Housing of a hand-turned shut-off valve in a small chemical line. Datum: the flow axis X crosses the upright plug axis Z at the origin.

- **Plug:** PTFE shank Ø10.15 ±0.015 mm, pressed in from above, to be squeezed by 0.12 to 0.165 mm. Its Ø3.2 mm flow hole lies at z = 0. Its Ø14.8 mm shoulder rests at z = 6.5.
- **Retainer:** a Ø16 mm ring on the plug, top face at z = −6.7. It bears upwards on the body after 0.2 mm, with up to 100 N.
- **Tubes:** Ø6.35 mm, 0.8 mm wall, along +X and −X.
- **Nuts:** 7/16-20 UNF. Their floors stop on the body at x = ±27.5. A ferrule 2.5 mm long, Ø7.8 mm at the nose and Ø8.2 mm at the root, enters and must be squeezed onto the tube.
- **Load:** 3.45 bar at 65 °C, and the plug's steady squeeze.
- **Medium:** strong acids, solvents, pure water.
- 5,000 a year.

The media call for a fluoropolymer, and two threaded arms on a barrel call for a mould, so I use injection moulded PFA. The parting runs through the arms, and the two halves form the threads. The barrel drafts both ways from it.

The barrel is Ø16.5 × 13 mm. Its 3.25 mm wall is the spring that keeps the plug tight. The bore is reamed to Ø10 H7 after moulding, because draft would leave one end slack. A lead-in at the top admits the oversize shank.

Side cores form a Ø4 mm passage, wider than the plug's hole, and a socket 11 mm deep. The socket is Ø6.55 mm at the tube's stop and opens outwards by 0.5° a side. Its mouth is a 30° flare from Ø8.1 mm, which admits the Ø7.8 mm nose and then closes it onto the tube. The plain tip, Ø9.5 mm, leaves a 0.7 mm rim as the nut's stop. Necks of Ø9.2 mm blend into the barrel with 0.6 mm rounds.

The part in CadQuery (millimetres):

```python
"""Body."""

from math import radians, tan
import cadquery as cq

DRAFT = tan(radians(0.5))  # on moulded walls and cores
EDGE = 0.3  # small rounds and lead-ins; the broken rims of ports and cross holes are drawn sharp
TUBE_D = 6.35
SOCKET_D = TUBE_D + 0.2
THREAD_D = 11.11
BARREL_D, BARREL_H = 16.5, 13
NECK_D, TIP_D, ARM_L = 9.2, 9.5, 27.5
THREAD_FROM, THREAD_TO = 14.5, 25.5
FLANK, BLEND_R = 0.5, 0.6
BORE_D = 10  # seat of the plug, reamed H7
PASSAGE_D = 4
SOCKET_L = 11  # to the tube's stop
MOUTH_D = 8.1  # a little wide, for a ferrule nose that fills
FLARE = tan(radians(15))  # seat of the ferrule
SHOULDER_Z = BARREL_H / 2


def make_port():
    """The hollow of the +x arm: passage, tube socket and flared mouth."""
    stop = ARM_L - SOCKET_L
    flare_l = ((MOUTH_D - SOCKET_D) / 2 - SOCKET_L * DRAFT) / (FLARE - DRAFT)
    half = (
        cq.Sketch()
        .polygon([(0, 0), (ARM_L, 0), (ARM_L, MOUTH_D / 2), (ARM_L - flare_l, MOUTH_D / 2 - flare_l * FLARE),
                  (stop, SOCKET_D / 2), (stop, PASSAGE_D / 2 + stop * DRAFT), (0, PASSAGE_D / 2), (0, 0)])
        .vertices(cq.selectors.NearestToPointSelector((stop, SOCKET_D / 2, 0)))
        .fillet(EDGE)
    )
    return cq.Workplane("XY").placeSketch(half).revolve(360, (0, 0, 0), (1, 0, 0))


bore = BORE_D

port, lean, neck_l = make_port(), SHOULDER_Z * DRAFT, THREAD_FROM - FLANK

# barrel
barrel = (
    cq.Workplane("YZ")
    .polyline([(0, -SHOULDER_Z), (BARREL_D / 2 + lean, -SHOULDER_Z),
               (BARREL_D / 2 - lean, SHOULDER_Z), (0, SHOULDER_Z)])
    .close()
    .revolve(360, (0, 0, 0), (0, 1, 0))
)

# necks
necks = cq.Workplane("XY").cylinder(2 * neck_l, NECK_D / 2).rotate((0, 0, 0), (0, 1, 0), 90)
body = barrel.union(necks).edges("%BSPLINE").fillet(BLEND_R)

# drafted both ways from the parting
upper = cq.Workplane("XY").box(2 * ARM_L, 2 * BARREL_D, BARREL_H, centered=(True, True, False))
body = body.intersect(upper).mirror("XY", union=True)

# threads and plain tips
arm = (
    cq.Workplane("XY")
    .polyline([(neck_l, 0), (ARM_L, 0), (ARM_L, TIP_D / 2), (THREAD_TO + FLANK, TIP_D / 2), (THREAD_TO, THREAD_D / 2),
               (THREAD_FROM, THREAD_D / 2), (neck_l, NECK_D / 2)])
    .close()
    .revolve(360, (0, 0, 0), (1, 0, 0))
)
body = body.union(arm).union(arm.mirror("YZ"))

body = body.cut(port).cut(port.rotate((0, 0, 0), (0, 0, 1), 180))

# plug seat with its lead-in
body = (
    body.faces(">Z")
    .workplane(origin=(0, 0, SHOULDER_Z))
    .cskHole(bore, BORE_D + 2 * EDGE, 60)
)

result = body
```
